The dirt bin of a robot vacuum slides in from the rear, and a thumb press must release it. Design the lever that does this, under the bin's cover. Distances are from its hinge axis, rearward and up:

- Hinge: two open-topped cradles, 4 mm wide, in the bin; each is about 2 mm thick, with 36.5 mm between them. The cover closes them.
- Keeper: a fixed rib on the robot, 20 behind, lower edge 5.7 up. Ramps on it press the catch down as the bin enters.
- Cover: underside 2 up, top 4 up, with an opening 31 wide for the catch. Round the button its top is 11.3 up, with an oval hole 30.8 x 23.8 centred 59.8 behind.
- Spring under the button: 8.4 outside, 0.5 wire, on a post ending 3 below the axis; 1.5 N at rest, 3.1 N pressed.
- A full bin weighs 0.43 kg, and must stay in when the robot is carried nose up.
- Thumb travel: about 6 mm, with a firm stop.
- 100,000 a year.

The button is three times as far from the hinge as the keeper, so 6 degrees of swing gives 6.3 mm at the thumb and about 2 mm at the catch. The catch rises 1.6 mm in front of the rib, and so it clears with about 0.4 mm to spare.

I mould lever, button, catch and hinge in one piece of ABS. The trunnions are 3.8 mm across, and the mould parts through their middle, so they need no slides.

The catch is 17 mm wide, ample for a bin of 0.43 kg. Its holding face leans 13 degrees, close to the path it follows on its way down. It therefore holds against a pull but doesn't jam when pressed. The front slopes, to ride under the keeper's ramps.

The button is an oval about 0.5 mm smaller than its hole all round, slightly dished and 0.5 mm proud, so a thumb finds it. It is hollow underneath, with a cross inside that centres the spring and lands on the post as the stop.

The model, in CadQuery:

```python
"""Latch, as it sits in the robot. X points forward, Y to the left, Z up, from the robot's centre on the floor; the hinge axis is at X -79.5, Z 60.5."""

from math import atan2, cos, degrees, radians, sin, sqrt, tan
import cadquery as cq


def polar(r, angle, centre=(0, 0)):
    return centre[0] + r * cos(radians(angle)), centre[1] + r * sin(radians(angle))


def bearing(a, b):
    """The direction from a to b, in degrees."""
    return degrees(atan2(b[1] - a[1], b[0] - a[0]))


WALL = 2
DRAFT = 0.6
COVE = 0.9  # the radius of inside corners between walls
NOTCH_X, NOTCH_R = -136, 19
BIN_TOP = 64.5
PAD_TOP, OVAL_X, OVAL, TONGUE_X, TONGUE_W = 71.8, -139.3, (30, 23), -94.5, 31
CATCH_X = -99.5
CATCH_H = 3.3
CATCH_LEAN = 13
LATCH_PIVOT, TRUNNION, LATCH_SWING, LATCH_SEAT = (-79.5, BIN_TOP - 2 * WALL), (3.8, 44), 6, 55


def grow(height, draft=DRAFT):
    """What a drafted face gains over that height."""
    return abs(height) * tan(radians(draft))


STEM_BLADE = (6.6, 1.6)
SPIGOT_TOP = LATCH_SEAT + 2.5


def tongue(inset, notch_inset):
    """The tongue's outline, in front of the round end of the notch in the robot's top."""
    half, front = TONGUE_W / 2 - inset, TONGUE_X - inset
    return (
        cq.Sketch()
        .polygon([(-130, -half), (front - 6, -half), (front, 6 - half), (front, half - 6), (front - 6, half), (-130, half), (-130, -half)])
        .vertices("not <X")
        .fillet(2)
        .push([cq.Location(cq.Vector(NOTCH_X, 0, 0), cq.Vector(0, 0, 1), 180)])
        .circle(NOTCH_R - notch_inset, mode="s")
        .reset()
    )


def oval(more, height):
    """Four arcs that meet at tangents."""
    a, b = (size / 2 for size in OVAL)
    end_r, side_r = ((a * a + b * b + s * (a - b) * sqrt(a * a + b * b)) / (2 * half) for s, half in ((-1, a), (1, b)))
    x, y = polar(end_r + more, bearing((0, b - side_r), (a - end_r, 0)), (a - end_r, 0))
    return (
        cq.Workplane("XY", origin=(OVAL_X, 0, height))
        .moveTo(x, -y)
        .threePointArc((a + more, 0), (x, y))
        .threePointArc((0, b + more), (-x, y))
        .threePointArc((-a - more, 0), (-x, -y))
        .threePointArc((0, -b - more), (x, -y))
        .close()
    )


def make_latch():
    """A lever under the cover, hinged in front of its catch. The catch's face leans nearly along its way down, so that it holds but doesn't jam."""
    plate, top, (x, z), dish = BIN_TOP - WALL, PAD_TOP + 0.5, LATCH_PIVOT, (180, 0.5)
    lean, half, roof = grow(CATCH_H, CATCH_LEAN), TRUNNION[1] / 2 - 4, PAD_TOP - 1.7

    outline = (
        cq.Sketch()
        .polygon([(-152, -9), (-140, -15), (TONGUE_X, -half), (x - 1, -half), (x - 1, half), (TONGUE_X, half), (-140, 15), (-152, 9), (-152, -9)])
        .vertices("<X")
        .fillet(2)
        .reset()
        .vertices(cq.selectors.BoxSelector((-141, -16, -1), (-139, 16, 1)))
        .fillet(4)
        .reset()
    )
    lever = cq.Workplane("XY", origin=(0, 0, z)).placeSketch(outline).extrude(plate - z, taper=2)
    raised = cq.Workplane("XY", origin=(0, 0, plate)).placeSketch(tongue(0.35, 0.3)).extrude(BIN_TOP - plate, taper=2)
    button = oval(0.1, z).extrude(top - z, taper=1).faces(">Z").edges().chamfer(0.5)
    hollow = cq.Workplane("XY", origin=(OVAL_X, 0, top + dish[0] - dish[1])).sphere(dish[0], angle2=-80)
    catch = (
        cq.Workplane("XZ", origin=(0, 8.5, 0))
        .polyline([(CATCH_X, BIN_TOP), (TONGUE_X - 0.5, BIN_TOP), (CATCH_X + lean + 0.8, BIN_TOP + CATCH_H), (CATCH_X + lean, BIN_TOP + CATCH_H)])
        .close()
        .extrude(17)
    )
    room = oval(-1.6, z).extrude(roof - z, taper=1).faces(">Z").edges().fillet(COVE)
    pocket = cq.Workplane("XY", origin=(0, 0, z)).placeSketch(tongue(2.2, -1.6)).extrude(plate - z)

    # Trunnions, and a cross that centres the spring and is the stop
    trunnions = cq.Workplane("XZ", origin=(0, TRUNNION[1] / 2, 0)).moveTo(x, z).circle(TRUNNION[0] / 2).extrude(TRUNNION[1])
    blades = cq.Sketch().rect(*STEM_BLADE).rect(*STEM_BLADE[::-1]).clean()
    stop = SPIGOT_TOP + grow(x - OVAL_X + 2.9, LATCH_SWING)
    cross = (
        cq.Workplane(cq.Plane(origin=(OVAL_X, 0, top - 1.5), xDir=(1, 0, 0), normal=(0, 0, -1)))
        .placeSketch(blades)
        .extrude(top - 1.5 - stop, taper=DRAFT)
    )

    return (
        lever.union(raised)
        .union(button)
        .cut(hollow)
        .union(catch)
        .cut(room)
        .cut(pocket)
        .union(trunnions)
        .union(cross)
    )


result = make_latch()
```
